Two drilled air passages in an aluminium housing come out through its outer faces and have to be shut for good. Each mouth is reamed to 4.00 mm for a depth of 3.8 mm from the face; just below that the hole is 3.9 mm. One of the faces bolts flat against press tooling, so nothing may stand proud of it. Behind the closure is air at up to 7 bar, about 9 N on the hole's area. It sees −30 to 82 °C and drawing oil, and nobody will ever take it out. With two in each clamp we use 2,000 a year. The fitter has an arbor press.

A plain press-in plug does this without thread or sealant. It is 4.03 mm across, 0.03 tight in the reamed hole, and 3.5 mm long, which lets it end 0.3 below the face. Its 3.43 mm nose would pass on into the 3.9 mm hole, so the punch sets the depth: a 3.8 mm pin that stands 0.3 out of a flat shoulder.

C360 brass is harder than the housing's 6061-T6, so the bore gives and beds onto the plug, which keeps its shape. Brass expands at nearly the same rate as aluminium, so the fit survives heat and cold. C360 also turns and parts quickly from bar.

The leading end tapers by 0.3 over 0.8 mm, which starts the plug straight and keeps it from shaving the hole. The other end has a 0.3 chamfer. Between them 2.4 mm of full diameter seals and holds.

The part in build123d (millimetres):

```python
"""Passage plug."""

from build123d import *

STOPPER_D = 4.0
STOPPER_L = 3.5
STOPPER_TIGHT = 0.03


def rounded(corners, plane=Plane.XY):
    """A face from its corners (u, v, radius)."""
    with BuildSketch() as shape:
        Polygon(*[c[:2] for c in corners], align=None)
        for u, v, radius in corners:
            if radius:
                fillet(shape.vertices().sort_by_distance((u, v, 0))[0], radius)
    face = shape.faces()[0]
    return plane * (face if face.normal_at().Z > 0 else -face)


def half_section(points):
    """The face (radius, z) that a turned piece is revolved from."""
    return rounded([(r, z, 0) for r, z in points], Plane.XZ)


r = (STOPPER_D + STOPPER_TIGHT) / 2
with BuildPart() as plug:
    revolve(half_section([(0, 0), (r - 0.3, 0), (r, 0.8), (r, STOPPER_L - 0.3), (r - 0.3, STOPPER_L), (0, STOPPER_L)]), Axis.Z)

result = plug.part
```
